An energy chain 86 mm wide and 35 mm high rolls back and forth above a moving gantry bridge and needs a trough for its lower run. Three angles 60 mm wide and 480 mm apart carry the trough, each by two M5 screws from below, 36 mm apart across it. Measured along the trough from the first angle's centre, the chain's fixed end is held by two M5 screws 74 mm apart across, 11 mm before it; a cable bracket uses the same spacing 57 mm before it; and the flat run reaches 998 mm beyond it in normal work. The bridge brakes at up to 25 m/s², the chain weighs under 2 kg, and 200 troughs are made a year.

The trough is the same all along, and its fixings need nuts above and below. An extrusion in 6063-T6 provides the slots for them, so the piece is only sawn, with no holes at all.

It is 100 mm wide with 2.5 mm walls, which leaves 4.5 mm beside the chain. The walls are 35 mm high overall and stand 23 mm above the floor, enough to guide the lower run.

The floor is 12 mm deep and hollow, with 2 mm skins. Two slots open downward, 36 mm apart, for the angles, and two open upward, 74 mm apart, for the chain's end and the cable bracket. Each takes M5 square nuts slid in from the end, so positions along the trough can be adjusted at assembly.

At 1,163 mm it starts ahead of the cable bracket and passes the end of the chain's normal flat run by about 55 mm.

CAD program (CadQuery, mm):

```python
"""Y tray. x runs along it from the sawn end ahead of the cable bracket, so the first angle's centre lies at x = 110; z rises from its underside."""

import cadquery as cq

CHAIN_END_BLOCK = 12
TRAY_H, TRAY_FLOOR, TRAY_WALL, TRAY_SKIN = 35, 12, 2.5, 2
TRAY_SLOT = (5.4, 2, 8.4, 10)                   # for M5 square nuts
Y_TRAY = dict(w=100, slot=18, length=1163)
Y_CHAIN = dict(w=86)


def t_slot(mouth, up, size, length):
    """A T-slot's cutter along x, from its mouth at (y, z); `up` is 1 if it deepens upwards, -1 if downwards."""
    opening, lip, width, depth = size
    half = [(opening / 2, 0), (opening / 2, lip), (width / 2, lip), (width / 2, depth)]
    steps = [(-s, d) for s, d in half] + half[::-1]
    return cq.Workplane("YZ").polyline([(mouth[0] + s, mouth[1] + up * d) for s, d in steps]).close().extrude(length)


def chain_holes(chain):
    return (chain["w"] - CHAIN_END_BLOCK) / 2


tray = Y_TRAY
chain = Y_CHAIN

length, edge = tray["length"], tray["w"] / 2
top, under, wide = chain_holes(chain), tray["slot"], TRAY_SLOT[2] / 2 + TRAY_SKIN
inner = edge - TRAY_WALL

# floor and side walls
part = (
    cq.Workplane("YZ")
    .polyline([(-edge, 0), (edge, 0), (edge, TRAY_H), (inner, TRAY_H), (inner, TRAY_FLOOR),
               (-inner, TRAY_FLOOR), (-inner, TRAY_H), (-edge, TRAY_H)])
    .close()
    .extrude(length)
    .edges("|X and (<Z or >Z)")
    .fillet(0.5)
)
part = (
    part.edges("|X")
    .edges(cq.selectors.BoxSelector((0, -edge, TRAY_FLOOR - 1), (length, edge, TRAY_FLOOR + 1)))
    .fillet(1)
)

# grooves in the sides, 5 deep
part = part.cut(
    cq.Workplane("YZ").pushPoints([(-edge, 5.5), (edge, 5.5)]).rect(10, 5).extrude(length)
)

# T-slots in the underside and in the floor
for side in (-1, 1):
    part = part.cut(t_slot((side * under, 0), 1, TRAY_SLOT, length))
    part = part.cut(t_slot((side * top, TRAY_FLOOR), -1, TRAY_SLOT, length))

# hollows between the slots
spans = [(wide - under, under - wide), (under + wide, top - wide), (wide - top, -under - wide)]
for a, b in spans:
    room = (
        cq.Workplane("YZ")
        .center((a + b) / 2, TRAY_FLOOR / 2)
        .rect(b - a, TRAY_FLOOR - 2 * TRAY_SKIN)
        .extrude(length)
        .edges("|X")
        .fillet(1)
    )
    part = part.cut(room)

result = part
```
